Each side brush of a robot vacuum is driven through two reductions, and this part joins them, running free on a fixed 2 mm steel pin between faces 9.3 mm apart. From the motor-side face, a brass pinion (module 0.5, 12 teeth, shift +0.35) spans 0 to 4.5 mm at 18 mm from the pin; on the other side a nylon gear (module 0.5, 64 teeth, shift -0.35) spans 5.1 to 9.1 mm at 19 mm. The brush must turn 26.7 times slower than the motor, at 150 rpm, and may jam at 0.09 N m; we use 200,000 a year, in a closed, greased case.

The centre distances fix the teeth: 60 to meet the 12-tooth pinion at 18 mm, and 12 to meet the 64-tooth gear at 19 mm. Together they give 5 × 5.33 = 26.7. Both sets are moulded as one piece, so nothing between them can slip.

Acetal runs on the steel pin and against brass and nylon with little wear. In a jam the small gear carries 0.09 / 5.33 = 0.017 N m, or 5.6 N at its teeth, which 4 mm of face width bears easily.

The small teeth are shifted by +0.35 against undercut and the large ones by -0.35, to suit their mates. The large gear is 4 mm wide but cored to a 2 mm web inside a 1.6 mm rim, so that it cools evenly and stays round. The bore is 2.2 mm, and the 8.9 mm length leaves 0.4 mm of end play.

The part in CadQuery (millimetres):

```python
"""Brush first gear. The motor-side face that it runs against lies at z = 2.4, and z runs away from the motor."""

import math
import cadquery as cq

WALL = 2
PLAY = 0.2  # running fit of moulded pieces, on the diameter
GEAR_Z0 = 2.6
GEAR_Z1 = 11.5
GEAR_FACE = 4
PINION, SHIFT, BACKLASH = 12, 0.35, 0.06
PIN_D = 2
M1 = 0.5
BRUSH_FIRST = 60


def polar(r, bearing):
    return r * math.cos(math.radians(bearing)), r * math.sin(math.radians(bearing))


def teeth(module, count, shift, z0):
    """Involute gear of 20 degrees. Pinions have a tooth on +x, wheels a gap."""
    pitch, pressure = module * count / 2, math.radians(20)
    base, root, tip = pitch * math.cos(pressure), pitch + module * (shift - 1.25), pitch + module * (shift + 1)
    involute = lambda a: math.tan(a) - a
    half = lambda r: math.degrees((module * (math.pi / 2 + 2 * shift * math.tan(pressure)) - BACKLASH) / (2 * pitch) + involute(pressure) - involute(math.acos(min(base / r, 1))))
    foot = base if base > root + 0.15 * module else root
    middle, step = (foot + tip) / 2, 360 / count
    outline = cq.Workplane("XY", origin=(0, 0, z0))
    for k in range(count):
        mid = step * (k + (shift < 0) / 2)
        start = polar(root, mid - half(root))
        outline = outline.lineTo(*start) if k else outline.moveTo(*start)
        if foot > root:
            outline = outline.lineTo(*polar(foot, mid - half(foot)))
        outline = (
            outline.threePointArc(polar(middle, mid - half(middle)), polar(tip, mid - half(tip)))
            .lineTo(*polar(tip, mid + half(tip)))
            .threePointArc(polar(middle, mid + half(middle)), polar(foot, mid + half(foot)))
        )
        if foot > root:
            outline = outline.lineTo(*polar(root, mid + half(root)))
    return outline.close()


def wheel_disc(module, count, face, hub_d, width=GEAR_FACE):
    """A toothed wheel, flat at one face and cored to a web from the other."""
    core = (
        cq.Workplane("XY", origin=(0, 0, face + WALL))
        .circle((module * (count - 3.2) - 3.2) / 2)
        .circle(hub_d / 2)
        .extrude(width - WALL)
    )
    return teeth(module, count, -SHIFT, face).extrude(width).cut(core)


wheel = wheel_disc(M1, BRUSH_FIRST, GEAR_Z0, M1 * (PINION + 2 + 2 * SHIFT) + 0.2)
pinion = teeth(M1, PINION, SHIFT, GEAR_Z0 + GEAR_FACE).extrude(GEAR_Z1 - GEAR_Z0 - GEAR_FACE)
bore = cq.Workplane("XY", origin=(0, 0, GEAR_Z0)).circle((PIN_D + PLAY) / 2).extrude(GEAR_Z1 - GEAR_Z0)

result = wheel.union(pinion).cut(bore)
```
